Two upright slots, each 8 wide, let a door's arms through the front panel of an indoor robot. We want them to look dark and closed, and to keep crumbs and fingertips off the rails behind, without slowing the doors.

Datum: midway between the two slots, at the middle of the longer one. The slots lie 10 to each side. The outer one is 561 long, centred. The inner one is 321 long, centred 120 lower. The arms are 2 thick and move up to 265 at 125 mm/s. The panel's back is flat plastic; a rib stands 17.3 outboard of the datum.

Each robot has a left and a right pair of slots, so plan for 6,000 a year.

A thin lip on each side of the arm narrows the view to a dark line and still gives way if an arm runs slightly off. I cut both pairs of lips from one piece of 1 mm EPDM sheet, 34 × 573. It is stuck behind the panel, and die-cutting needs only a cheap rule tool. Adhesive over the whole face would leave the lips sticky toward the front, where they'd gather crumbs and fluff and drag on an arm that touches them. I therefore chose adhesive in three lengthwise bands, 3, 12 and 3 wide, with the 8 behind each slot left bare. The bands are double-sided tape, laid on the sheet before it is cut, so the sheet has to lie in line with the tool. The model shows only the cut sheet; a comment in the program gives the bands.

Each slit is 3 wide. That leaves 0.5 on either side of the arm, so the rubber adds no drag, while 2.5 of lip covers each edge of the slot. Away from the arm the 3 stays open, so crumbs finer than that still get through and have to be cleaned off the rails at service. The width gives 3 mm of glue outside the slots and stops just short of the rib; the land between the slots gives 12 more.

Both slits have the full 561 length. The inner slot doesn't need it, but the piece is then symmetrical and fits left and right.

The part in OpenSCAD (millimetres):

```openscad
// Slot seal. Black lips behind the two slots of one side.

$fn = 96;
eps = 0.01;

SHEET = 2;
SLOT_W = 8;
GASKET_T = 1;
LOW_Z = 345;
STAY_Z = 850;
YOKE_H = 50;
BLOCK_T = 20;
LONG_SLOT_L = STAY_Z - LOW_Z + YOKE_H + 6;
SEAL = [BLOCK_T + SLOT_W + 6, LONG_SLOT_L + 12];
SEAL_R = 3;
SLIT_W = SHEET + 1;

module rounded_rectangle(size, r) {
    offset(r = r)
        square([size[0] - 2 * r, size[1] - 2 * r], center = true);
}

// upright slot, length measured over its round ends
module slot(length, width) {
    hull()
        for (side = [-1, 1])
            translate([0, side * (length - width) / 2])
                circle(d = width);
}

// this face is stuck on: adhesive in bands 3, 12 and 3 wide, none behind the slots
module seal() {
    difference() {
        linear_extrude(height = GASKET_T)
            rounded_rectangle(SEAL, SEAL_R);
        for (side = [-1, 1])
            translate([side * BLOCK_T / 2, 0, -eps])
                linear_extrude(height = GASKET_T + 2 * eps)
                    slot(LONG_SLOT_L, SLIT_W);
    }
}

seal();
```
